- The core of a jumping toy spider: everything else on the spider hangs on it.
- Datum: the upper links' joint axis, on the centre plane; x runs to the tail, y up.
- Cross-shaped axles (4.7 mm, 1.8 mm arms) run sideways at (0, 0), entering from both sides to 4.1 mm from the centre plane, and right through at (-24, 0).
- Beams close it in on both sides, 8.1 mm from the centre plane.
- Two more such axles, the spine, run along x at y = 9.7, 4.4 mm off centre. They carry leg hubs 7.8 mm long, centred at x = -16.4, -27.6, -35.6 and -43.6, and the head at -52.4.
- The body's plate lies above, its underside rising forward at 23° from (2, 9.6). It has 3.26 mm ribbed holes 13.9 and 26.1 mm up that slope.
- Load: 10 N down on the head.
- 20,000 a year.

Holes in two directions and a sloping seat could be built from several small pieces, but one moulding keeps them true to each other. It is ABS, 15.8 mm wide between the beams.

A base strip holds the sideways axles. Two fins rise from it to hold the spine. The leg hubs leave 3.4 mm between them at x = -22, so the fins are 3.2 mm thick. The second stands behind the rear hub, at -10.8. With 11.2 mm between the fins, 10 N on the head presses on the front one with 10 x 41.6 / 11.2 = 37 N, shared by two axles.

The fins' tops follow the plate's slope, and each has a 3.2 mm peg for its hole. The pegs lie on the injection mould's parting plane, so they need no slide. A slide from each end forms the spine holes in one fin. The base is cored from both sides to a 1.3 mm web.

The grip ribs in the hole at (0, 0) are 4.6 mm across, and their crests run from the centre plane to 4.9 mm out on both sides. Past the 0.4 mm chamfers on the axles' ends, that leaves 0.4 mm of crest to grip each. Short ribs 6 mm from the centre plane wouldn't survive the mould: further in the hole is 4.87 mm across, so each core would crush them by 0.14 mm a side as it draws, and the axles would lose their grip.

The model, in FreeCAD:

```python
"""Spider carrier. Lies between the bent beams. Two fins hold the spine axles and carry the abdomen on pegs."""

import math
import FreeCAD as App
import Part
from FreeCAD import Vector

PITCH = 8
GAP = 0.1                                # each piece stays so far inside its grid cell
WIDE = 7.4                               # across a beam or hub
DRAFT = 0.6
POCKET_WIDE = 5
POCKET_CORNER = 0.4
RING = 7.2                               # what the coring leaves round a hole
SHANK = 4.7                              # pins and cross axles: 0.2 of play in a round hole
SLIP = 0.06                              # play of an axle, bar or peg in the hole that holds it
ARM = 1.8                                # of a cross axle
ARM_SLOT = ARM + SLIP
GRIP = 0.1                               # interference, on small ribs alone: a piece slides on with about 20 N
CRUSH_WIDE, CRUSH_LONG = 0.3, 0.4        # crest of a rib in a hole; it beds in at the first push
LEAD_IN = 0.4
BAR = 3.2
SPINE_UP, SPINE_OUT = 9.7, 4.4
FIN, FINS_AT = 3.2, (-22, -10.8)
BACK_SLOPE, BACK_AT = 23, (2, 9.6)       # underside of the abdomen plate at its tail
SHELL_WALL = 1.3
PEG_LONG = 3
X, Z = Vector(1, 0, 0), Vector(0, 0, 1)


def row(count):
    """Hole centres from the origin outward."""
    return [Vector(-k * PITCH, 0, 0) for k in range(count)]


def cross(arm, tips, z=0):
    a, r = arm / 2, tips / 2
    x = math.sqrt(r ** 2 - a ** 2)
    edges = []
    for k in range(4):
        turn = App.Rotation(Z, 90 * k)
        p = [turn.multVec(Vector(u, v, z)) for u, v in ((a, -a), (x, -a), (r, 0), (x, a), (a, a))]
        edges += [
            Part.LineSegment(p[0], p[1]).toShape(),
            Part.Arc(p[1], p[2], p[3]).toShape(),
            Part.LineSegment(p[3], p[4]).toShape(),
        ]
    return Part.Wire(edges)


def ribs(section, wide):
    """Four ribs round z, with a section given as (radius, z) points."""
    points = [Vector(r, 0, z) for r, z in section]
    ring = Part.Face(Part.makePolygon(points + points[:1])).revolve(Vector(), Z, 360)
    return ring.common(Part.Face(cross(wide, PITCH, -2 * PITCH)).extrude(Z * (4 * PITCH)))


def crush_ribs(shaft, long=CRUSH_LONG):
    """Stand in a hole and grip a shaft, with a lead-in from either side."""
    half = [((shaft - GRIP) / 2, long / 2), (shaft / 2 + 2 * GAP, long / 2 + 2 * LEAD_IN)]
    return ribs(half + [(r, -z) for r, z in reversed(half)], CRUSH_WIDE)


def cross_hole(long, draft=0, grip=0, crest=CRUSH_LONG):
    """A sliding fit for a cross axle. At grip, crush ribs bear on the tips of its arms; crest is their length."""
    high = long / 2 + GAP
    if draft:
        wider = 2 * high * math.tan(math.radians(draft))
        sections = [cross(ARM_SLOT + w, SHANK + SLIP + w, z) for w, z in ((wider, -high), (0, 0), (wider, high))]
        hole = Part.makeLoft(sections, True, True)
    else:
        hole = Part.Face(cross(ARM_SLOT, SHANK + SLIP, -high)).extrude(Z * (2 * high))
    return hole.cut(crush_ribs(SHANK, crest).translated(Z * grip))


def drafted(low, high, turns):
    """A solid between two outlines. turns gives the centre and angle of the sides that are arcs, by their first point."""
    faces, rims = [], ([], [])
    for k in range(len(low)):
        a, b = low[k], high[k]
        c, d = low[(k + 1) % len(low)], high[(k + 1) % len(high)]
        if k in turns:
            centre, angle = turns[k]
            axis = Vector(0, 0, math.copysign(1, angle))
            faces.append(Part.LineSegment(a, b).toShape().revolve(centre, axis, abs(angle)))
        else:
            faces.append(Part.Face(Part.makePolygon([a, c, d, b, a])))
        for rim, start, end in ((rims[0], a, c), (rims[1], b, d)):
            if start.distanceToPoint(end) < 1e-6:
                continue  # the tip of a cone
            if k in turns:
                rim.append(Part.Vertex(start).revolve(centre, axis, abs(angle)))
            else:
                rim.append(Part.LineSegment(start, end).toShape())
    faces += [Part.Face(Part.Wire(rim)) for rim in rims]
    return Part.Solid(Part.Shell(faces))


SLOPE = math.radians(BACK_SLOPE)
CARRIER_WIDE = 2 * PITCH - 2 * GAP
RIBS_TO = PITCH / 2 + GAP + LEAD_IN + CRUSH_LONG  # from the centre plane, past the chamfered ends of the upper links' axles


def back_height(x):
    return BACK_AT[1] + (BACK_AT[0] - x) * math.tan(SLOPE)


def peg():
    """Stands on z = 0, with a root below it and a lead-in at its tip."""
    body = Part.makeCylinder(BAR / 2, PEG_LONG + LEAD_IN, Vector(0, 0, -LEAD_IN))
    return body.makeChamfer(LEAD_IN, [e for e in body.Edges if e.CenterOfMass.z > PEG_LONG - 0.001])


holes = row(4)


def outline(z):
    """The strip with its two fins, drawn in by the draft at height z."""
    inset = z * math.tan(math.radians(DRAFT))
    half = WIDE / 2 - inset
    points = [(holes[0].x, half)]
    for x in reversed(FINS_AT):
        right, left = x + FIN / 2, x - FIN / 2
        tops = [(edge, back_height(edge) - inset / math.cos(SLOPE)) for edge in (right - inset, left + inset)]
        points += [(right, half), (right - inset, WIDE / 2), *tops, (left + inset, WIDE / 2), (left, half)]
    points += [(holes[-1].x, half), (holes[-1].x, -half), (holes[0].x, -half)]
    return [Vector(x, y, z) for x, y in points]


# round ends of the strip, and the corners at the feet of the fins
turns = {13: (holes[-1], 180), 15: (holes[0], 180)}
feet = [x + side * FIN / 2 for x in reversed(FINS_AT) for side in (1, -1)]
for k, x in zip((1, 5, 7, 11), feet):
    turns[k] = (Vector(x, WIDE / 2, 0), -90)
half_carrier = drafted(outline(0), outline(CARRIER_WIDE / 2), turns)

# the pocket between the rings round the end holes
corner_y = (POCKET_WIDE - 1) / 2 - POCKET_CORNER
corner_far = RING / 2 + POCKET_CORNER
corner_x = math.sqrt(corner_far ** 2 - corner_y ** 2)
corner_angle = math.degrees(math.asin(corner_y / corner_far))
right, left = holes[0].x - corner_x, holes[-1].x + corner_x


def pocket_outline(z):
    inset = (CARRIER_WIDE / 2 - z) * math.tan(math.radians(DRAFT))
    half = (POCKET_WIDE - 1) / 2 - inset
    part = (RING / 2 + inset) / corner_far
    dx, dy = corner_x * part, corner_y * part
    points = [
        (right, half), (left, half),
        (holes[-1].x + dx, dy), (holes[-1].x + dx, -dy),
        (left, -half), (right, -half),
        (holes[0].x - dx, -dy), (holes[0].x - dx, dy),
    ]
    return [Vector(x, y, z) for x, y in points]


pocket_turns = {
    1: (Vector(left, corner_y, 0), 90 + corner_angle),
    2: (holes[-1], -2 * corner_angle),
    3: (Vector(left, -corner_y, 0), 90 + corner_angle),
    5: (Vector(right, -corner_y, 0), 90 + corner_angle),
    6: (holes[0], -2 * corner_angle),
    7: (Vector(right, corner_y, 0), 90 + corner_angle),
}
pocket = drafted(pocket_outline(SHELL_WALL / 2), pocket_outline(CARRIER_WIDE / 2), pocket_turns)
half_carrier = half_carrier.cut(pocket)
carrier = half_carrier.fuse(half_carrier.mirror(Vector(), Z))

for x in FINS_AT:
    place = App.Placement(Vector(x, back_height(x), 0), App.Rotation(Z, Vector(math.sin(SLOPE), math.cos(SLOPE), 0)))
    carrier = carrier.fuse(peg().transformed(place.toMatrix()))
carrier = carrier.removeSplitter()

carrier = carrier.cut(cross_hole(CARRIER_WIDE, DRAFT, crest=2 * RIBS_TO))  # unbroken ribs, so that both cores draw out
carrier = carrier.cut(cross_hole(CARRIER_WIDE, DRAFT).translated(holes[-1]))
spine_hole = cross_hole(FIN, grip=(FIN - CRUSH_LONG + GAP) / 2)
for x, inward in zip(FINS_AT, (X, -X)):
    for s in (1, -1):
        place = App.Placement(Vector(x, SPINE_UP, s * SPINE_OUT), App.Rotation(Z, inward))
        carrier = carrier.cut(spine_hole.transformed(place.toMatrix()))

result = carrier
Part.show(result)
```
